Please design half of a two-piece slider. The pair wraps the top 100 mm of a square mast and guides it inside a fixed square tube. The mast is 35 outside with 4 mm corner radii and 2 mm walls; the tube's bore is 41 with 2 mm corners. Measured down from the mast's head, there are 10 mm holes at 15 and 85 in the middle of the left and right walls, free for locating the slider. The mast's bore there is filled by a nut, so nothing may stand proud inside. On the middle line of the front and back faces an 8 mm pin passes at 80, and screw heads 7.6 wide and 2.2 high sit at 10 and 24. The slider moves up to 500 mm, by hand, a few times a season. Side load reaches 650 N. It stays damp. We use 80 halves a year.

Nylon slides on stainless without grease and does not rust. With 80 halves a year, a mould would not pay, and powder printing makes the wall and its pegs in one piece.

The half is 40.5 outside and 35.1 inside, so the wall is 2.7 mm. That leaves 0.25 mm a side in the tube and hardly any on the mast, so the sliding happens at the outer face.

Two 9.7 mm pegs drop into the mast's holes. They are 2 mm long below the face and end flush with the inner wall, clear of the nut. Once inside the tube the halves cannot spread, so no screws are needed.

Each half stops 6 mm short of the middle line. The 12 mm gap passes the pin and the screw heads. On the left and right the mast's flat is about 27 × 100 mm, and 650 N is 0.24 MPa. On the front and back the gap leaves 15 × 100 mm of it, and 650 N is 0.43 MPa, still little for nylon. The end edges are chamfered 0.5 to lead in.

The model, in build123d:

```python
"""Mast glide."""

from build123d import *

TUBE_WALL, TUBE_CORNER = 2, 4
MAST = 35
HANGER = 45
SLIDER_L = 100
SLIDER_PEG = 10
SLIDER_PEGS = (15, 85)
GLIDE_GAP = 12
X = Vector(1, 0, 0)
Z = Vector(0, 0, 1)
CUT = Mode.SUBTRACT


def both(half):
    return -half, half


def place(origin, way=Z, across=None):
    """A frame at origin whose z points along way and whose x along across."""
    return Plane(origin, x_dir=across, z_dir=way).location


def block(xs, ys, zs, mode=Mode.ADD):
    """A box between two values on each axis."""
    with Locations((sum(xs) / 2, sum(ys) / 2, sum(zs) / 2)):
        Box(*(abs(b - a) for a, b in (xs, ys, zs)), mode=mode)


def barrel(d, z0, z1, mode=Mode.ADD, at=Location()):
    """A cylinder on the z axis of a frame."""
    with Locations(at * Pos(0, 0, (z0 + z1) / 2)):
        Cylinder(d / 2, abs(z1 - z0), mode=mode)


def glide(outer, inner, length):
    """Half a liner for the room between the mast and the fixed tube, here called HANGER."""
    with BuildPart() as half:
        with BuildSketch():
            RectangleRounded(outer, outer, TUBE_CORNER - TUBE_WALL)
            RectangleRounded(inner, inner, TUBE_CORNER, mode=CUT)
        extrude(amount=length)
        chamfer(half.edges().filter_by(Plane.XY), 0.5)
        block((-outer, GLIDE_GAP / 2), both(outer), (0, length), CUT)
    return half.part


with BuildPart() as slider:
    add(glide(HANGER - 2 * TUBE_WALL - 0.5, MAST + 0.1, SLIDER_L))
    for z in SLIDER_PEGS:
        barrel(SLIDER_PEG - 0.3, MAST / 2 - TUBE_WALL, MAST / 2 + 1, at=place((0, 0, z), X))

result = slider.part
```
